A servo motor turns the base of a large robot through this pinion. Measured down from the motor's flange face, the 35 mm shaft has its shoulder at 8 mm and its end at 79 mm, with an M12 thread there and a key 10 mm wide, 50 mm long and 3 mm proud. The end screw bears on a washer 44 mm across and 4 mm thick. The mating wheel has 80 teeth, module 3, 20°, and lies between 49 and 74 mm, with its axis 153 mm from the motor's.

Motor and pinion go in together through a 114 mm bore, and a reducer case lies 100 mm below the flange. Peak torque is 86 N·m at up to 3,430 rpm, reversing, in grease. The maker can't grind teeth itself. Yearly need: 300.

The centre distance settles the teeth: 2 x 153 / 3 − 80 = 22. Their tip circle of 72 mm passes the 114 mm bore easily.

At peak the tooth force is 86 / 0.033 = 2.6 kN, about 105 MPa at the root over the wheel's 25 mm. Reversing load at 12 m/s asks for a hard flank on a tough core, so I choose 16MnCr5, turned, hobbed and case-hardened. After hardening, the bore and the end faces are ground first, and an outside firm then grinds the flanks true to the bore.

The toothed part is 32.5 mm wide and overlaps the wheel at both ends, so the axial position needs no setting. A 50 mm hub runs up to the shaft's shoulder, with 4.2 mm of wall over the keyway. The keyway goes straight through. The lower end stands 0.5 mm beyond the shaft, so the end screw clamps the pinion and not the shaft.

The part in CadQuery (millimetres):

```python
"""J1 pinion."""

import math
import cadquery as cq

EDGE = 0.5  # lead-in on turned edges
PROUD = 0.5  # a hub stands beyond its shaft's end, so that the end screw clamps it

PRESSURE_ANGLE = math.radians(20)
BACKLASH = 0.04  # taken off each tooth, so twice this in a mesh


def involute(angle):
    return math.tan(angle) - angle


def hobbed_flank(m, z):
    """(radius, angle from the middle of the gap) along a flank, from the root that the hob's corner leaves to the tip."""
    r, corner = m * z / 2, 0.38 * m
    sunk = 1.25 * m - corner
    aside = math.pi * m / 4 + BACKLASH / 2 - sunk * math.tan(PRESSURE_ANGLE) - corner / math.cos(PRESSURE_ANGLE)
    points = []
    for slope in (90, 60, 40, 28, 20):
        s = math.radians(slope)
        u = sunk / math.tan(s)
        x, y = r - sunk - corner * math.sin(s), u + corner * math.cos(s)
        points.append((math.hypot(x, y), math.atan2(y, x) + (aside - u) / r))
    start = points[-1][0]
    for k in range(1, 5):
        radius = start + (r + m - start) * k / 4
        points.append((radius, (math.pi * m / 4 + BACKLASH / 2) / r - involute(PRESSURE_ANGLE) + involute(math.acos(r * math.cos(PRESSURE_ANGLE) / radius))))
    return points


def at(radius, angle):
    return radius * math.cos(angle), radius * math.sin(angle)


def gear_profile(module, teeth, z):
    """The outline of all teeth at height z; a gap lies on +x."""
    flank = hobbed_flank(module, teeth)
    step = 2 * math.pi / teeth
    profile = cq.Workplane("XY", origin=(0, 0, z)).moveTo(*at(*flank[0]))
    for k in range(teeth):
        rising = [at(r, k * step + a) for r, a in flank]
        falling = [at(r, (k + 1) * step - a) for r, a in flank[::-1]]
        if k:
            profile = profile.lineTo(*rising[0])
        profile = (
            profile.spline(rising[1:], includeCurrent=True)
            .threePointArc(at(flank[-1][0], (k + 0.5) * step), falling[0])
            .spline(falling[1:], includeCurrent=True)
        )
    return profile.close()


MOTOR_SHAFT = 35
MOTOR_REACH = 79  # flange face to shaft end
MOTOR_SHOULDER = 8  # from the flange face to the shaft's shoulder
KEY_WIDTH, KEY_DEPTH = 10, 3.3  # the hub's keyway
MODULE, TEETH = 3, 22
HUB = 50

z0, z1, top = -MOTOR_REACH - PROUD, -47, -MOTOR_SHOULDER
tip = MODULE * (TEETH + 2) / 2

# toothed rim, with the tips broken at both ends
over = 1
envelope = (
    cq.Workplane("XZ")
    .polyline([
        (0, z0),
        (tip - EDGE, z0),
        (tip + over, z0 + EDGE + over),
        (tip + over, z1 - EDGE - over),
        (tip - EDGE, z1),
        (0, z1),
    ])
    .close()
    .revolve(360, (0, 0), (0, 1))
)
rim = gear_profile(MODULE, TEETH, z0).extrude(z1 - z0).intersect(envelope)

# hub
hub = (
    cq.Workplane("XY", origin=(0, 0, z1))
    .circle(HUB / 2)
    .extrude(top - z1)
    .faces(">Z")
    .edges()
    .chamfer(EDGE)
)

# bore, with a lead-in at both ends
r = MOTOR_SHAFT / 2
bore = (
    cq.Workplane("XZ")
    .polyline([
        (0, z0 - over),
        (r + EDGE + over, z0 - over),
        (r, z0 + EDGE),
        (r, top - EDGE),
        (r + EDGE + over, top + over),
        (0, top + over),
    ])
    .close()
    .revolve(360, (0, 0), (0, 1))
)

keyway = (
    cq.Workplane("XY", origin=(0, 0, z0 - 1))
    .center((r + KEY_DEPTH) / 2, 0)
    .rect(r + KEY_DEPTH, KEY_WIDTH)
    .extrude(top - z0 + 2)
)

result = rim.union(hub).cut(bore).cut(keyway)
```
